- Carries the gripper on a robot's last joint and closes the housing behind it.
- Datum: the tool face at z = 0, with z running back into the arm.
- Gripper side, to ISO 9409-1-50-4-M6: 63 h8 boss, 31.5 H7 recess, four M6 at 45° and a 6 H7 dowel at 0° on a 50 mm circle.
- The housing's face is at z = 14 mm, with a 62 mm bore. Eight M3 screws on a 72 mm circle enter 4.7 mm, at every 36° except 0° and 288°. A 3 mm dowel sits at 162°.
- A 61 mm circuit board lies at z = 16 mm, on four M2.5 screws on a 54 mm circle, the first at 67.5°. Inside a 48 mm circle its underside needs air.
- 16 kg payload; up to 70 N m from the wrist.
- IP54. 500 a year.

Almost every surface is round about one axis and the gripper needs them true to each other, so the part is turned from 6061-T6 bar, then drilled and tapped on the mill. Anodising protects it from coolant.

The plate is 82 mm across and 8 mm thick behind the 6 mm high boss. Its eight M3 holes, with 5.5 mm of thread, end about 0.5 mm short of the front, so no mist can follow the screws. The joint between plate and housing needs a seal, though: bare, it would miss IP54, as splashes can creep in between the faces to the board. Before the two are screwed together, an unbroken bead of liquid gasket goes on the plate's face outside the screw holes, between 76 and 81 mm across. It is a neutral-curing silicone, which sets on anodised metal and doesn't corrode the board. The screws are tightened while it is wet, so the faces still meet and the gripper stays true. At 70 N m the most loaded screw is the one at 324°, alone between the two empty places. It lies 43.3 mm from the eight screws' common centre, and the squares of all their distances along that line add up to 4360 mm², so it pulls 70 000 × 43.3 / 4360 = 700 N. A tightened M3 of class 8.8 clamps with about 2000 N, so the joint stays shut.

A 61.94 mm spigot, 2 mm high, centres the flange in the housing, and its end is the ledge for the board. Inside it a well, 50 mm across and 2.2 mm deep, keeps metal off the board's underside. The M6 threads are 9 mm deep and also blind. The board's screws at 67.5° fall between them.

The model, in CadQuery:

```python
"""Tool flange. z runs back into the arm, but its zero lies 39.5 mm behind the tool face, which is at z = -39.5."""

import math
import cadquery as cq

TOOL_LENGTH = 103.5  # from the axis of J5 to the tool face
PILOT = 2  # depth of the recess that centres a flange
LEAD_IN = 0.5
TURNED_FIT = 0.06  # clearance of a pilot between two turned faces
PITCH = {2: 0.4, 2.5: 0.45, 3: 0.5, 4: 0.7, 5: 0.8, 6: 1, 8: 1.25}

# the small joint module: its output's coupling plane, coupling screw and screw circle
OUT, BOLT, BOLT_CIRCLE = 64, 3, 72

TOOL_BODY = 25.5
TOOL_ROOM = 62
TOOL_FACE, TOOL_PLATE_DIA = TOOL_LENGTH - OUT, 82
TOOL_BOSS, TOOL_BOSS_HEIGHT, TOOL_RECESS, TOOL_RECESS_DEPTH, TOOL_CIRCLE, TOOL_THREAD, TOOL_THREAD_DEPTH, TOOL_DOWEL = 63, 6, 31.5, 6.5, 50, 6, 9, 6
TOOL_SCREWS_AT = (36, 72, 108, 144, 180, 216, 252, 324)
TOOL_SCREW_THREAD = 5.5
TOOL_PIN, TOOL_PIN_AT = (3, 8), 162  # the dowel between body and flange
TOOL_BOARD_CIRCLE = 54
TOOL_BOARD_START = 67.5
TOOL_BOARD_SCREW = 2.5
TOOL_BOARD_ROOM = 48
TOOL_BOARD_Z = PILOT - TOOL_BODY


def polar(radius, angle):
    return radius * math.cos(math.radians(angle)), radius * math.sin(math.radians(angle))


def drilled_depth(thread, depth):
    return depth + 3 * PITCH[thread]


def tapped(thread, depth):
    """A blind tapped hole down from z = 0, with the tap drill's run-on and point."""
    core, deep = thread - PITCH[thread], drilled_depth(thread, depth)
    point = core / 2 * math.tan(math.radians(20))
    return (
        cq.Workplane("XZ")
        .polyline([(0, 0), (thread / 2, 0), (thread / 2, -depth), (core / 2, -depth), (core / 2, -deep), (0, -deep - point)])
        .close()
        .revolve()
        .val()
    )


TOOL_SCREW_POINTS = [polar(BOLT_CIRCLE / 2, angle) for angle in TOOL_SCREWS_AT]
TOOL_DOWEL_POINT, TOOL_PIN_POINT = (TOOL_CIRCLE / 2, 0), polar(BOLT_CIRCLE / 2, TOOL_PIN_AT)
TOOL_BOARD_THREAD = 5.2
TOOL_DOWEL_DEPTH = 7

tool_face = cq.Plane(origin=(0, 0, -TOOL_FACE), xDir=(1, 0, 0), normal=(0, 0, -1))
body_face = cq.Plane(origin=(0, 0, -TOOL_BODY))
board_face = cq.Plane(origin=(0, 0, TOOL_BOARD_Z))

# the plate's face at -TOOL_BODY gets a bead of liquid gasket, between 76 and 81 mm across
plate = (
    cq.Workplane(body_face)
    .circle(TOOL_PLATE_DIA / 2)
    .extrude(TOOL_BODY + TOOL_BOSS_HEIGHT - TOOL_FACE)
    .faces("<Z")
    .chamfer(2)
)
boss = (
    cq.Workplane(tool_face)
    .circle((TOOL_BOSS - 0.02) / 2)
    .extrude(-TOOL_BOSS_HEIGHT)
    .faces("<Z")
    .chamfer(0.8)
)
pilot = (
    cq.Workplane(body_face)
    .circle((TOOL_ROOM - TURNED_FIT) / 2)
    .extrude(PILOT)
    .faces(">Z")
    .chamfer(LEAD_IN)
)
recess = cq.Workplane(tool_face).circle(TOOL_RECESS / 2).extrude(-TOOL_RECESS_DEPTH)
board_room = cq.Workplane(board_face).circle(TOOL_BOARD_ROOM / 2 + 1).extrude(-PILOT - 0.2)

flange = (
    plate.union(boss)
    .union(pilot)
    .cut(board_room)
    .cut(recess)
    .faces("<Z")
    .edges(cq.selectors.RadiusNthSelector(0))
    .chamfer(LEAD_IN)
)

# the tool's screws and dowel
tool_thread = tapped(TOOL_THREAD, TOOL_THREAD_DEPTH)
tool_holes = (
    cq.Workplane(tool_face)
    .polarArray(TOOL_CIRCLE / 2, 45, 360, 4)
    .eachpoint(lambda loc: tool_thread.moved(loc), True)
)
tool_dowel = cq.Workplane(tool_face).pushPoints([TOOL_DOWEL_POINT]).circle(TOOL_DOWEL / 2).extrude(-TOOL_DOWEL_DEPTH)

# the screws and dowel that hold the flange to the body
screw_thread = tapped(BOLT, TOOL_SCREW_THREAD)
screw_holes = (
    cq.Workplane(body_face)
    .pushPoints(TOOL_SCREW_POINTS)
    .eachpoint(lambda loc: screw_thread.moved(loc), True)
)
pin_hole = cq.Workplane(body_face).pushPoints([TOOL_PIN_POINT]).circle(TOOL_PIN[0] / 2).extrude(-TOOL_PIN[1] / 2)

# the board's screws
board_thread = tapped(TOOL_BOARD_SCREW, TOOL_BOARD_THREAD)
board_holes = (
    cq.Workplane(board_face)
    .polarArray(TOOL_BOARD_CIRCLE / 2, TOOL_BOARD_START, 360, 4)
    .eachpoint(lambda loc: board_thread.moved(loc), True)
)

result = flange.cut(tool_holes).cut(tool_dowel).cut(screw_holes).cut(pin_hole).cut(board_holes)
```
